This part closes the rod end of a 50 mm air cylinder, guides and seals the piston rod, and stops the piston. Depths run inwards from the body's end face, which must stay clear.

The body offers a 52 mm seat to 5.5 mm deep, then a 20° ramp to a 51.2 mm bore. A 52 x 2 circlip sits with its inner face at 4.5 mm; its lugs reach in to 43.8 mm diameter. Air enters through the bore wall between 10.7 and 15.3 mm.

The rod is 15.96 mm. Its bought seal is 16 x 22 x 4 with a wiper, and its bought bush 16 x 18 x 10. The static O-ring is 48.5 x 1.5.

The piston's bumper, 26 to 35.4 mm in diameter, lands at 13 mm depth with up to 1,571 N. Inside it the piston has a 25 mm well whose floor then lies at 18 mm. Proof pressure is 12 bar. We make 1,500 a year, for workshops with light dust.

Everything here is concentric, so I turn it from 6061 bar. Rim, bush seat and seal groove come from one chucking, which keeps the rod central. It is anodised with the bush seat masked.

Only the 51.1 mm rim locates the cover. The flange is 51.7 mm, free in its seat, and just bears on the circlip. The O-ring groove is 48.8 mm, so the 1.5 mm cord is squeezed into 1.2 mm. The rim ends at 10.7 mm, where the air comes in, and a 44 mm spigot continues to the stop face so that air can pass round it.

A 10 mm bush won't fit behind the seal within 13 mm. A 23 mm neck therefore carries it to 17 mm, inside the piston's well, with 1 mm left to the floor. Outside, a 35 mm boss passes within the circlip's lugs and ends 0.2 mm below the end face.

The part in CadQuery (millimetres):

```python
"""Front cover."""

from math import radians, tan
import cadquery as cq

LEAD_IN = 0.5
EDGE = 0.3
SEAT_D = 52
END_BORE_D = 51.2
SEAL_RAMP = 20  # degrees, from the flange to the rim, as on the body's ramp
CLIP_LAND = 2.5
BOSS_D, BOSS_CHAMFER, BOSS_ROOT = 35, 1, 0.8
BOSS_SINK = 0.2  # keeps the boss under the body's end face
FLANGE_D, FLANGE_L, FLANGE_EDGE = SEAT_D - 0.3, 1.3, 0.1  # free in its seat: it only bears on the circlip
RIM_D, RIM_DEPTH = END_BORE_D - 0.1, 10.7  # the cover's one pilot
STOP_D, STOP_DEPTH = 44, 13
COVER_GROOVE_D, COVER_GROOVE_W, COVER_GROOVE_Z = 48.8, 2.1, 8.3
WIPER_D = 17
NECK_D, NECK_DEPTH = 23, 17
ROD_SEAL_D, ROD_SEAL_W, ROD_SEAL_DEPTH, ROD_LAND_D = 22, 4.5, 1.5, 16.5
BUSH_D = 18
BUSH_L = 10
CLIP_T = 2
BOSS_L = CLIP_LAND + CLIP_T
FLANGE_DEPTH = BOSS_L + FLANGE_L


def ramp_length(wide, narrow, angle=SEAL_RAMP):
    """Of the slope between two diameters."""
    return (wide - narrow) / 2 / tan(radians(angle))


def half_section(*corners):
    """Half the section of a round piece, from corners (diameter, z)."""
    return cq.Workplane("XZ").polyline([(d / 2, z) for d, z in corners]).close()


def cover_blank():
    """Boss, flange between the circlip and the seat's ramp, rim that seals in the end bore, and the spigot that stops the piston.
    The origin is in the body's end face."""
    blank = (
        half_section((0, BOSS_SINK), (BOSS_D - 2 * BOSS_CHAMFER, BOSS_SINK), (BOSS_D, BOSS_SINK + BOSS_CHAMFER), (BOSS_D, BOSS_L),
                     (FLANGE_D - 2 * FLANGE_EDGE, BOSS_L), (FLANGE_D, BOSS_L + FLANGE_EDGE), (FLANGE_D, FLANGE_DEPTH),
                     (RIM_D, FLANGE_DEPTH + ramp_length(FLANGE_D, RIM_D)), (RIM_D, RIM_DEPTH - EDGE), (RIM_D - 2 * EDGE, RIM_DEPTH),
                     (STOP_D, RIM_DEPTH), (STOP_D, STOP_DEPTH - LEAD_IN), (STOP_D - 2 * LEAD_IN, STOP_DEPTH), (0, STOP_DEPTH))
        .revolve(360, (0, 0, 0), (0, 1, 0))
        .edges("%CIRCLE")
        .filter(lambda e: abs(e.radius() - BOSS_D / 2) < 1e-3 and abs(e.Center().z - BOSS_L) < 1e-3)
        .fillet(BOSS_ROOT)
    )
    groove = (
        cq.Workplane("XY")
        .workplane(offset=COVER_GROOVE_Z)
        .circle(SEAT_D / 2)
        .circle(COVER_GROOVE_D / 2)
        .extrude(COVER_GROOVE_W / 2, both=True)
    )
    return blank.cut(groove)


seal_end, bush_seat = ROD_SEAL_DEPTH + ROD_SEAL_W, NECK_DEPTH - BUSH_L
neck = (
    cq.Workplane("XY")
    .workplane(offset=STOP_DEPTH)
    .circle(NECK_D / 2)
    .extrude(NECK_DEPTH - STOP_DEPTH)
    .faces(">Z")
    .edges()
    .chamfer(LEAD_IN)
)
# Wiper opening, seal groove, land and bush seat
bore = half_section(
    (0, BOSS_SINK), (WIPER_D + 2 * EDGE, BOSS_SINK), (WIPER_D, BOSS_SINK + EDGE), (WIPER_D, ROD_SEAL_DEPTH),
    (ROD_SEAL_D, ROD_SEAL_DEPTH), (ROD_SEAL_D, seal_end), (ROD_LAND_D, seal_end),
    (ROD_LAND_D, bush_seat), (BUSH_D, bush_seat), (BUSH_D, NECK_DEPTH - LEAD_IN),
    (BUSH_D + 2 * LEAD_IN, NECK_DEPTH), (0, NECK_DEPTH),
).revolve(360, (0, 0, 0), (0, 1, 0))

result = cover_blank().union(neck).cut(bore)
```
